Design the holder for the nose roller of a small classroom robot. Measure from the point midway between its two screws, on the top face.

Two M4 screws, 16 mm apart across the robot, come down through the top, end 8 mm below it and take lock nuts, 7 mm across flats; pupils should need no spanner. The roller is 17 mm in diameter at its middle and 23.6 mm long. Its axis lies 13 mm ahead and 10 mm down, on a headed steel pin of 1.95 mm, 28 mm long, knurled to 2.2 mm under the head, which must stay in by itself. At 6 to 9 mm depth the holder passes through an opening 31 mm wide.

A leaning hand puts up to 46 N upward on the roller. Pushed into a wall, one side takes 30 N rearward. We need 2,000 a year.

I mould the fork in nylon (PA6), which is tough and lets the pin's knurl bite. A plate 2.5 mm thick carries two arms of 2.3 mm, drafted by 1° for a vertical draw.

The arms reach forward to the pin, where the roller has 0.3 mm play at each end. At their elbow they are 5.1 mm deep and 2.0 mm thick. With 23 N each at 6.4 mm they see about 17 MPa. Further up they widen rearward to over 11 mm, so 30 N from a wall gives only about 5 MPa.

Hexagonal collars under the plate hold the lock nuts, with 2 mm of nylon above each nut to clamp on.

The 2 mm eyes lie across the mould's draw and would need side cores. At this volume I drill both in one pass, which also keeps them in line. The entry is countersunk to lead the pin in.

The part in CadQuery (millimetres):

```python
"""Caster fork."""

import math
import cadquery as cq

SHEET = 3  # MDF
PLAY = 0.3
M4_HOLE = 4.3
TYRE_SEAT = 34
TYRE_CORD = 3
AXLE_Z = TYRE_SEAT / 2 + TYRE_CORD
DECK_GAP = 15
LOWER_TOP = AXLE_Z - DECK_GAP / 2
UPPER_Z = LOWER_TOP + DECK_GAP
CASTER_SCREW_X = 8
CASTER_LAYERS = 3
FORK_Z = UPPER_Z - CASTER_LAYERS * SHEET
FORK_X, FORK_HALF_DEPTH, FORK_PLATE, FORK_ARM, FORK_EYE_R, FORK_DRAFT = 14.3, 6.6, 2.5, 2.3, 2.3, 1
ROLLER_R = 8.5
ROLLER_REACH = 13
EYE_BORE = 2
PIN_HEAD = (3.2, 0.5)
PIN_LEAD = 0.3
PIN_DROP = FORK_Z - ROLLER_R
EYE_FACE = FORK_X - (PIN_DROP - PIN_HEAD[0] / 2) * math.tan(math.radians(FORK_DRAFT))  # where the pin's head bears
M4_NUT_AF, NUT_FLOOR, NUT_POCKET, NUT_COLLAR = 7, 2, 2.8, 1.3


def outline(*corners):
    """A closed polygon; a corner with a third number is rounded to that radius."""
    sketch = cq.Sketch().polygon([c[:2] for c in (*corners, corners[0])])
    for x, y, *radius in corners:
        if radius:
            sketch = sketch.reset().vertices(cq.selectors.NearestToPointSelector((x, y, 0))).fillet(radius[0])
    return sketch.reset()


def both_sides(*half):
    """The corners of a right half, followed by their mirror images."""
    return [*half, *[(-c[0], *c[1:]) for c in reversed(half) if c[0]]]


def fork_brow():
    """The fork's front edge, on y and z, from the top face down to the eye."""
    return [(-FORK_HALF_DEPTH, 0, 1), (-FORK_HALF_DEPTH - 1.2, FORK_EYE_R - PIN_DROP, 2.5), (-ROLLER_REACH, FORK_EYE_R - PIN_DROP)]


def nut_hexagons(more):
    """Two rounded hexagonal prisms around the lock nuts, larger by more on every side."""
    return (
        cq.Workplane(cq.Plane((0, 0, -NUT_FLOOR), (0, 1, 0), (0, 0, 1)))
        .rarray(1, 2 * CASTER_SCREW_X, 1, 2)
        .polygon(6, (M4_NUT_AF + PLAY + 2 * more) / math.cos(math.radians(30)))
        .extrude(-NUT_POCKET)
        .edges("|Z")
        .fillet(0.4 + more)
    )


drilled = True

bottom = -PIN_DROP - FORK_EYE_R
lean = math.tan(math.radians(FORK_DRAFT))
inner = FORK_X - FORK_ARM

side = outline((FORK_HALF_DEPTH, 0), *fork_brow(), (-ROLLER_REACH, bottom), (-6.5, bottom, 6), (FORK_HALF_DEPTH - 2, -FORK_PLATE, 2), (FORK_HALF_DEPTH - 0.1, -FORK_PLATE))
fork = (
    cq.Workplane("YZ", origin=(-FORK_X, 0, 0))
    .placeSketch(side)
    .extrude(2 * FORK_X)
    .moveTo(-ROLLER_REACH, -PIN_DROP)
    .circle(FORK_EYE_R)
    .extrude(2 * FORK_X)
)

# plate and two arms, with their draft
front = outline(*both_sides((FORK_X, 0), (FORK_X + lean * (bottom - 1), bottom - 1), (inner - lean * (bottom - 1 + FORK_PLATE), bottom - 1), (inner, -FORK_PLATE, 0.8)))
fork = fork.intersect(
    cq.Workplane("XZ", origin=(0, 2 * ROLLER_REACH, 0)).placeSketch(front).extrude(4 * ROLLER_REACH)
)

# collars that keep the lock nuts from turning
fork = fork.union(nut_hexagons(NUT_COLLAR)).cut(nut_hexagons(0))

fork = (
    fork.copyWorkplane(cq.Workplane("XY"))
    .rarray(2 * CASTER_SCREW_X, 1, 2, 1)
    .hole(M4_HOLE)
)
if drilled:
    fork = fork.copyWorkplane(
        cq.Workplane(cq.Plane((-EYE_FACE, -ROLLER_REACH, -PIN_DROP), (0, 1, 0), (-1, 0, 0)))
    ).cskHole(EYE_BORE, EYE_BORE + 2 * PIN_LEAD, 90, 3 * FORK_X)

result = fork
```
